A lift table is carried on two vertical rails, and this piece joins it to one of them. Datum: the middle of the table's thickness, on the outer face of the guide blocks.

Two guide blocks, 34 wide and 61 long, sit 34 above and 34 below the datum. Each has four M4 threads on a 26 × 26 square, 5 deep. The table is 16 thick, its rear edge is 12 in front of the blocks, and it has holes for M6 screws from above at 22 and 44 in front of the blocks.

At each end of travel a rubber pad, 30 wide, waits 66 from the datum; the lift must meet it after 2 mm of overrun.

If the door on the table jams, each side takes a moment of 55 N·m that tips the table forward or back, besides 90 N of weight. 800 a year.

The moment decides the shape: a flat plate on the guide blocks, with a deep rib under the table.

The plate is 36 wide, 12 thick and 128 high. That height takes the screws of both blocks and puts its ends 64 from the datum, 2 mm short of the pads. Eight M4 clearance holes match the blocks.

The rib is 14 thick, so the M4 heads beside it stay 2.5 mm clear. It reaches 42 beyond the plate, and its underside slopes from 18 deep at the tip to 52 at the root. The M6 threads go 16 deep into its top. At the inner screw the rib is about 47 deep. Even with the screw hole counted right through, 55 N·m makes less than 20 MPa there.

I mill it from one block of 6061, the slope from the side, so no joint lies in the load path. Then it is tapped and anodised.

The part in CadQuery (millimetres):

```python
"""Lift base."""

import cadquery as cq

SIDES = (-1, 1)
PITCH = {2.5: 0.45, 3: 0.5, 4: 0.7, 5: 0.8, 6: 1, 8: 1.25, 10: 1.5}  # ISO 261 coarse
CLEAR = {3: 3.4, 4: 4.5, 5: 5.5, 6: 6.6, 8: 9}  # ISO 273 medium
PLATE_T = 10
PLATE_Y = -PLATE_T
LIFT_GUIDE = (34, 28, 61)
LIFT_GUIDE_HOLES = [(a * 13, b * 13) for a in SIDES for b in SIDES]
LIFT_GUIDE_Z = 34
LIFT_BASE_Y, LIFT_BASE_T, LIFT_BASE_W, LIFT_BASE_H = PLATE_Y - LIFT_GUIDE[1], 12, 36, 128
LIFT_RIB_T, LIFT_RIB_SLOPE = 14, [(-54, -26), (-16, -60)]
TABLE_T = 16
TABLE_TOP = TABLE_T / 2
TABLE_SCREW_Y = (-60, -82)


def tap(body, points, m, depth):
    """Blind threads, drilled two pitches deeper."""
    return (
        body.pushPoints(points)
        .hole(m, depth)
        .pushPoints(points)
        .hole(m - PITCH[m], depth + 2 * PITCH[m])
    )


LIFT_BASE_HOLES = [(x, z + s * LIFT_GUIDE_Z) for s in SIDES for x, z in LIFT_GUIDE_HOLES]


def make_lift_base():
    t, (tip, root) = LIFT_BASE_T, LIFT_RIB_SLOPE
    plate = (
        cq.Workplane("XZ")
        .rect(LIFT_BASE_W, LIFT_BASE_H)
        .pushPoints(LIFT_BASE_HOLES)
        .circle(CLEAR[4] / 2)
        .extrude(t)
    )
    rib = (
        cq.Workplane("YZ")
        .polyline([(-t, -TABLE_TOP), (tip[0], -TABLE_TOP), tip, root, (-t, root[1])])
        .close()
        .extrude(LIFT_RIB_T / 2, both=True)
    )
    base = plate.union(rib).copyWorkplane(cq.Workplane("XY", origin=(0, 0, -TABLE_TOP)))
    return tap(base, [(0, y - LIFT_BASE_Y) for y in TABLE_SCREW_Y], 6, 16)


result = make_lift_base()
```
